- This part sits inside the joint between the domed top and the barrel of a steel pressure cylinder. It lines up the two rims and stops the weld from falling through.
- Datum: the joint's plane. Dome above and barrel below are S355 steel, 180 mm outside with 1.6 mm walls, so both bores are 176.8 mm.
- It goes into the dome first and is tacked there, opposite its split only, so that both halves stay free to spring; the barrel is then pushed on from below.
- The barrel's rim may lie up to 0.7 mm too far in at places, since the barrel is not quite round.
- A weld bead 3 mm wide runs down the barrel's bore at one place.
- Gas pressure is the same on both its faces. It stays in the cylinder, in dry powder, for life.
- Needed: 200,000 a year.

Two bores that vary call for a spring, not a solid spigot. I roll a strip of 1.6 mm S355, which welds to the shell without a change of steel, into an open ring. It is 184 mm across when free and 176.8 mm when fitted, so it presses on both rims.

It is 16 mm high, 8 mm for each side of the joint. The lower 4 mm are swaged inward at 20 degrees, with a 6 mm bend. The lip then lies 1.45 mm inside the bore and catches a rim that is 0.7 mm too far in. Nearly 3 mm of plain band remains below the weld.

The ring covers 356 degrees. Its split is about 6 mm wide and lies over the barrel's bead. With 3 mm taken by the bead, the ring can still close by about 1 mm in diameter. The price is a short stretch of weld without backing.

The model, in CadQuery:

```python
"""Backing ring, drawn as fitted, not free. Its foot is at z = 0, and the joint's plane at z = 8."""

import math
import cadquery as cq

SHELL_R = 90
WALL = 1.6  # of the shell, and of the ring's own strip
BACKING_H = 16
BACKING_ARC = 356  # its split lies over the root bead of the barrel's seam, and lets it close into a small barrel
BACKING_LEAD_L, BACKING_LEAD_IN, BACKING_BEND_R = 4, 20, 6  # its lower edge is swaged to a cone that finds the bore of a barrel that is out of round


def slope(angle):
    return math.tan(math.radians(angle))


BACKING_R = SHELL_R - WALL


def backing_form(inset):
    """The backing ring's outside, or the line that lies inset within it, as radii and heights from the foot up."""
    r, knee = BACKING_R - inset, BACKING_LEAD_L + inset * slope(BACKING_LEAD_IN / 2)
    bend_r = BACKING_BEND_R - inset
    bend_z = knee + bend_r * slope(BACKING_LEAD_IN / 2)

    def on_bend(angle):
        a = math.radians(angle)
        return (r - bend_r + bend_r * math.cos(a), bend_z - bend_r * math.sin(a))

    return [
        (r - knee * slope(BACKING_LEAD_IN), 0),
        on_bend(BACKING_LEAD_IN),
        on_bend(BACKING_LEAD_IN / 2),
        on_bend(0),
        (r, BACKING_H),
    ]


outer = backing_form(0)
inner = backing_form(WALL)

result = (
    cq.Workplane("XZ")
    .moveTo(*outer[0])
    .lineTo(*outer[1])
    .threePointArc(outer[2], outer[3])
    .lineTo(*outer[4])
    .lineTo(*inner[4])
    .lineTo(*inner[3])
    .threePointArc(inner[2], inner[1])
    .lineTo(*inner[0])
    .close()
    .revolve(BACKING_ARC, (0, 0, 0), (0, 1, 0))
)
```
